This frame holds an optical angle sensor together, so that it can be built and calibrated away from its motor. Datum: axis and the motor's rear face; heights in mm.
- Motor: register 75 across, 4.5 high; three M3 on a 66 circle at 90°, 210° and 330°, with spring washers 6.2 across; a 3 mm dowel at 270° stands out 4. One way to fit.
- Coupling turns inside: 20.5 across up to 3.9, 19 across up to 8.3, and a neck 13 across up to 9.8.
- Two bearings, 19 outside and 5 wide, from 9.8 to 20.8, bonded in.
- Code disc, 42 across, at 23.8 to 24.8.
- A 3 mm LED shines up at radius 18, 210°, through a 6 mm lens whose flat face is at 19.8, 8.4 from the focus. Its two 0.9 mm wires rise to the board at radius 24, 180°.
- Circuit board, 59 across, rests at 26.8: three M2.5 at 30°, 150° and 270°, two 2 mm dowels at 60° and 240°, all on a 51 circle.
- Above 14, stay within 61 across; wires run outside.
- 20,000 a year.

Bearings, light and board must keep their places relative to each other, so one A380 die casting carries all three. Only the working faces are machined.

The rim is turned to 74.96 mm, 0.04 mm under the register, and guides the sensor in before the screws take hold. Above it a cup, 58.5 mm across at the top, holds a deck at 8.8 mm, just clear of the coupling. A central hub is bored to 19.02 mm in one pass for both bearings, so they share one axis. The 0.02 mm is for the adhesive, and a 1 mm lip stops the lower ring.

A pier tied to the hub holds the LED from below and the lens in a counterbore from above, so their distance is cut in metal. Posts inside the cup carry the board's screws and dowels clear of the code disc.

Each of the three foot screws has a spot face 6.5 mm across. On the plain foot their spring washers wouldn't lie flat: they reach in to radius 29.9 mm, but the 0.5 mm fillet round the cup runs out to 30.3 mm. The spot faces are sunk 0.2 mm into the foot's cast top, so that they clear the fillet on a low casting too, and leave 3.3 mm under the washers.

CAD program (build123d, mm):

```python
"""Encoder base."""

from functools import cache
from math import cos, hypot, radians, sin, tan
from build123d import *

STOCK = 0.5  # left on cast faces that are machined
GATE_STOCK = 0.8  # left on the face that carries the gate
DRAFT, CORE_DRAFT = 2, 3  # degrees, outside and inside
CAST_R, LEAST_CAST_R = 1.5, 0.6
LEAD, EDGE = 0.5, 0.3  # lead-in chamfer, broken edge
SLIP = 0.08  # how far inside_corners probes beside an edge
PLAY = 0.1  # of a small part in its pocket
REAM_STOCK = 0.2  # on diameter
PITCH = {2.5: 0.45, 3: 0.5, 4: 0.7, 5: 0.8, 8: 1.25}
CLEAR = {2.5: 2.7, 3: 3.4, 4: 4.5, 5: 5.5}
HOUSING_AT, HOUSING_L = 16, 109
REAR_BEARING, REAR_BEARING_AT = (20, 47, 14), 110  # 6204, floating
BRACKET_T = 5.5
RIM_BORE = 75
HUB_T = 4
HUB_NECK_L = 1.5
SLIDER_T = 4
SLIDER_PLAY = 0.4
SMALL_BEARING, BOND_PLAY = (10, 19, 5), 0.02  # a pair of 6800, back to back
SMALL_WAVE = (18.6, 15.3, 0.25, 1)
BASE_D, BASE_WALL, FOOT_T, FOOT_PLAY = 58.5, 2.5, 3.5, 0.04
DECK_T, BASE_HUB_D, BASE_LIP_D, BASE_LIP_T = 2.5, 25, 17, 1
FOOT_PCD = 66
FOOT_ANGLE = 90
FOOT_M = 3
FOOT_SPOT_D, FOOT_SPOT_DEPTH = 6.5, 0.2  # flat seats for the spring washers, which would ride on the cup's fillet
FOOT_DOWEL = (3, 10)
FOOT_DOWEL_ANGLE = 270
POST_PCD = 51
POST_ANGLE = 30
POST_D = 6
POST_M = 2.5
BOARD_DOWEL = (2, 6)
BOARD_DOWEL_ANGLE = 60
SPINDLE_NECK_L = 1
TABLE_T = 2
DISC_T = 1
TRACK_R = 18
OPTICS_ANGLE = 210
GRATING_GAP = 0.3
LENS_D = 6
LENS_EDGE = 1.5
LENS_FOCUS = 8.4
LED_D, LED_RIM_D, LED_DIE, LIGHT_WAY_D, PIER_W = 3, 3.8, 2, 5, 9
LED_WIRE_R = 24
LED_WIRE_ANGLE = 180
LED_WIRE_HOLE = 3
SENSOR, GRATING = (5, 5, 1.2), (4, 4, 0.5)
BRACKET_AT = HOUSING_AT + HOUSING_L
ENCODER_AT = BRACKET_AT + BRACKET_T
WAVE_AT = REAR_BEARING_AT + REAR_BEARING[2]
STUB_AT = WAVE_AT + LEAD
HUB_L = HUB_T + HUB_NECK_L
SHAFT_END = STUB_AT + HUB_L
SPINDLE_AT = SHAFT_END + SLIDER_T + 2 * SLIDER_PLAY
SMALL_BEARING_AT = SPINDLE_AT + HUB_L
SEAT_Z = SMALL_BEARING_AT - ENCODER_AT
BEARING_SPAN = SMALL_BEARING[2] + SMALL_WAVE[3]
SEAT_TOP = SEAT_Z + BEARING_SPAN + SMALL_BEARING[2]
DECK_Z = SEAT_Z - BASE_LIP_T
JOURNAL_END = HUB_L + BEARING_SPAN + SMALL_BEARING[2]
TABLE_TOP = JOURNAL_END + SPINDLE_NECK_L + TABLE_T
BOARD_AT = SPINDLE_AT + TABLE_TOP + DISC_T + GRATING_GAP + GRATING[2] + SENSOR[2]
BASE_H = BOARD_AT - ENCODER_AT
PIER_TOP = SEAT_TOP + STOCK
LENS_Z = PIER_TOP - LENS_EDGE
LED_RIM_Z = LENS_Z - LENS_FOCUS - LED_DIE


def slope(angle):
    return tan(radians(angle))


def polar(radius, angle):
    return radius * cos(radians(angle)), radius * sin(radians(angle))


def bolt_circle(pcd, count, start):
    return [polar(pcd / 2, start + 360 / count * k) for k in range(count)]


def outline(corners, plane=Plane.XY):
    """A sketch through corners (x, y) or (x, y, radius)."""
    with BuildSketch(plane) as sketch:
        with BuildLine():
            Polyline(*[corner[:2] for corner in corners], close=True)
        make_face()
        for x, y, radius in (corner for corner in corners if len(corner) == 3):
            fillet(sketch.vertices().sort_by_distance((x, y, 0))[0], radius)
    return sketch.sketch


def section(corners):
    """Half the section of a round piece, through (diameter, z) or (diameter, z, radius)."""
    return outline([(corner[0] / 2, *corner[1:]) for corner in corners], Plane.XZ)


def cut_away(path, z):
    """The section of what a lathe tool takes off along path, out to the plane z."""
    return section([*path, *[(end[0], z) for end in (path[-1], path[0]) if end[1] != z]])


def discs(diameter, places, z):
    with BuildSketch(Plane.XY.offset(z)) as sketch:
        with Locations(*places):
            Circle(diameter / 2)
    return sketch.sketch


def blind_hole(size, core, depth, drilled, sink=None):
    """A blind hole below z = 0: countersink, finished size, drilled run-out and point."""
    sink = sink or size + 2 * EDGE
    with BuildPart() as hole:
        revolve(section([(0, 0), (sink, 0), (size, (size - sink) / 2), (size, -depth), (core, -depth), (core, -drilled), (0, -drilled - core / 2 * slope(20))]), Axis.Z)
    return hole.part


def blind_thread(size, *depths):
    return blind_hole(size, size - PITCH[size], *depths)


def dowel_hole(size, *depths):
    return blind_hole(size, size - REAM_STOCK, *depths)


def core_pin(size, depth):
    """A die's drafted pin, from z = 0 toward +z."""
    with BuildPart() as pin:
        revolve(section([(0, 0), (size, 0), (size - 2 * depth * slope(CORE_DRAFT), depth, 1), (0, depth)]), Axis.Z)
    return pin.part


def inside_corners(part, where=lambda radius, z: True):
    """A casting's sharp concave edges; where picks among them by the radius and height of their middles."""
    meeting = {}
    for face in part.faces():
        for edge in face.edges():
            meeting.setdefault(edge, []).append(face)
    corners = []
    for edge, faces in meeting.items():
        middle = edge.position_at(0.5)
        if len(faces) == 2 and where(hypot(middle.X, middle.Y), middle.Z):
            first, second = (face.normal_at(middle) for face in faces)
            if first.get_angle(second) > 25 and part.solid().is_inside(middle + (first - second).normalized() * SLIP):
                corners.append(edge)
    return corners


FOOT_PLACES = bolt_circle(FOOT_PCD, 3, FOOT_ANGLE)
POST_PLACES = bolt_circle(POST_PCD, 3, POST_ANGLE)
FOOT_DOWEL_XY, BOARD_DOWEL_PLACES = polar(FOOT_PCD / 2, FOOT_DOWEL_ANGLE), bolt_circle(POST_PCD, 2, BOARD_DOWEL_ANGLE)
LED_XY, LED_WIRE_XY = polar(TRACK_R, OPTICS_ANGLE), polar(LED_WIRE_R, LED_WIRE_ANGLE)
FOOT_D = RIM_BORE - FOOT_PLAY  # its rim is the pilot, and enters the motor's register before the coupling engages
BASE_FOOT = [(FOOT_D + 4, FOOT_T + 1), (FOOT_D, FOOT_T + 1), (FOOT_D, LEAD), (FOOT_D - 2 * LEAD, 0), (BASE_D - 2 * BASE_WALL - 4, 0)]
BASE_TOP = [(BASE_D + 2, BASE_H), (POST_PCD - POST_D - 2, BASE_H)]
BASE_SEAT_D = SMALL_BEARING[1] + BOND_PLAY
BASE_BORE = [(BASE_HUB_D + 2, SEAT_TOP), (BASE_SEAT_D + 2 * EDGE, SEAT_TOP), (BASE_SEAT_D, SEAT_TOP - EDGE), (BASE_SEAT_D, SEAT_Z), (BASE_LIP_D, SEAT_Z), (BASE_LIP_D, DECK_Z - 1), (BASE_LIP_D - 3, DECK_Z - 1)]
LIGHT_WAY_Z = DECK_Z + DECK_T + 1
POST_THREAD, BOARD_DOWEL_HOLE = (5.5, 7), (5.4, 6.2)  # tapped or reamed, and drilled depth


@cache
def base_casting():
    face, top, deck, nose = -GATE_STOCK, BASE_H + STOCK, DECK_Z + DECK_T, SEAT_TOP + STOCK
    inner, bore, lip = BASE_D - 2 * BASE_WALL, SMALL_BEARING[1] - 2 * STOCK, BASE_LIP_D - 2 * STOCK
    with BuildPart() as casting:
        revolve(section([(FOOT_D + 2 * STOCK + EDGE, face), (FOOT_D + 2 * STOCK, FOOT_T), (BASE_D + 1.2, FOOT_T, LEAD), (BASE_D, top), (inner, top), (inner - 1.2, deck, 1), (BASE_HUB_D + 0.8, deck, 1), (BASE_HUB_D, nose),
                         (bore, nose), (bore - 0.8, SEAT_Z + STOCK), (lip, SEAT_Z + STOCK), (lip - EDGE, DECK_Z), (inner - 1.2, DECK_Z, CAST_R), (inner, face)]), Axis.Z)
        extrude(discs(POST_D + 1, POST_PLACES + BOARD_DOWEL_PLACES, deck - 1), top - deck + 1, taper=DRAFT)
        # the pier that carries LED and lens, tied to the hub
        with BuildSketch(Plane.XY.offset(deck - 1)):
            with Locations(LED_XY):
                Circle(PIER_W / 2 + EDGE)
                Rectangle(TRACK_R - BASE_HUB_D / 2 + 1.5, PIER_W - 1, rotation=OPTICS_ANGLE, align=(Align.MAX, Align.CENTER))
        extrude(amount=PIER_TOP - deck + 1, taper=DRAFT)
        fillet(inside_corners(casting.part), LEAST_CAST_R)
        with Locations(Location((*LED_XY, PIER_TOP), (180, 0, 0))):
            add(core_pin(LIGHT_WAY_D - EDGE, PIER_TOP - LIGHT_WAY_Z - STOCK), mode=Mode.SUBTRACT)
    return casting.part


@cache
def make_encoder_base():
    with BuildPart() as base:
        add(base_casting())
        revolve(cut_away(BASE_FOOT, -BASE_H), Axis.Z, mode=Mode.SUBTRACT)
        for path in (BASE_TOP, BASE_BORE):
            revolve(cut_away(path, 2 * BASE_H), Axis.Z, mode=Mode.SUBTRACT)
        with Locations(*FOOT_PLACES):
            Hole(CLEAR[FOOT_M] / 2)
        extrude(discs(FOOT_SPOT_D, FOOT_PLACES, FOOT_T - FOOT_SPOT_DEPTH), BASE_H, mode=Mode.SUBTRACT)
        with Locations(*[(x, y, BASE_H) for x, y in POST_PLACES]):
            add(blind_thread(POST_M, *POST_THREAD), mode=Mode.SUBTRACT)
        with Locations(*[(x, y, BASE_H) for x, y in BOARD_DOWEL_PLACES]):
            add(dowel_hole(BOARD_DOWEL[0], *BOARD_DOWEL_HOLE), mode=Mode.SUBTRACT)
        with Locations(Location((*FOOT_DOWEL_XY, 0), (180, 0, 0))):
            CounterSinkHole((FOOT_DOWEL[0] + PLAY) / 2, FOOT_DOWEL[0] / 2 + LEAD, counter_sink_angle=90)
        with Locations((*LED_XY, PIER_TOP)):
            CounterBoreHole(LIGHT_WAY_D / 2, (LENS_D + PLAY) / 2, LENS_EDGE, PIER_TOP - LIGHT_WAY_Z)
        with Locations(Location((*LED_XY, DECK_Z), (180, 0, 0))):
            CounterBoreHole((LED_D + PLAY) / 2, (LED_RIM_D + 2 * PLAY) / 2, LED_RIM_Z + 1 - DECK_Z)
        with Locations(LED_WIRE_XY):
            Hole(LED_WIRE_HOLE / 2)
    return base.part


result = make_encoder_base()
```
